Two pivots in the lever socket of a jack's hand pump use the same pin, so 100,000 are needed a year.

- The socket has two steel cheeks, each 2 mm thick, 11.4 mm apart inside and 15.4 mm over their outsides, with 8.2 mm holes.
- At one pivot the plunger's eye, 11 mm thick, lies between them. At the other it is a pair of 5 mm links.
- Load: 7.6 kN across the pin at rated load, 9.1 kN when the overload valve opens, thousands of times in its life. The return stroke is almost free of load.
- The joints swing by 51 and 56 degrees and get little grease.
- The pin must not work out sideways, yet a repairer must be able to take it out with hand tools.

At 9.1 kN an 8 mm pin in double shear sees 4540 / 50.3 = 90 MPa, which is easy. Bending decides. With the load spread over the eye, the moment is about 4540 × 3.95 = 17.9 N·m, or 357 MPa, and a soft steel pin would take a set. I use 23MnB4 bolt steel, cold headed and hardened.

A 10.5 mm head, 2.2 mm high, stops it on one cheek. The shank is 20 mm long and passes the other by 4.6 mm. There a 2 mm cross hole, centred 3 mm from the end, takes a split pin that pliers can remove, with under 1 mm of end play.

The tip tapers over its last millimetre to find the second cheek's hole. Nothing else needs cutting, so heading and one drilling make the part.

The model, in CadQuery:

```python
"""Socket pin."""

import cadquery as cq

PIN_D = 8
PIN_HEAD = 10.5
PIN_K = 2.2
PIN_END = 3
COTTER_D = 2
SHORT_PIN = 20


def pin_profile(length):
    r, head = PIN_D / 2, PIN_HEAD / 2
    return [(0, -length), (r - 0.6, -length), (r, 1 - length), (r, 0), (head, 0), (head, PIN_K - 0.7), (head - 0.7, PIN_K), (0, PIN_K)]


length = SHORT_PIN

pin = cq.Workplane("XZ").polyline(pin_profile(length)).close().revolve(360, (0, 0), (0, 1))
cotter_hole = (
    cq.Workplane("YZ", origin=(0, 0, PIN_END - length))
    .circle(COTTER_D / 2)
    .extrude(PIN_D, both=True)
)

result = pin.cut(cotter_hole)
```
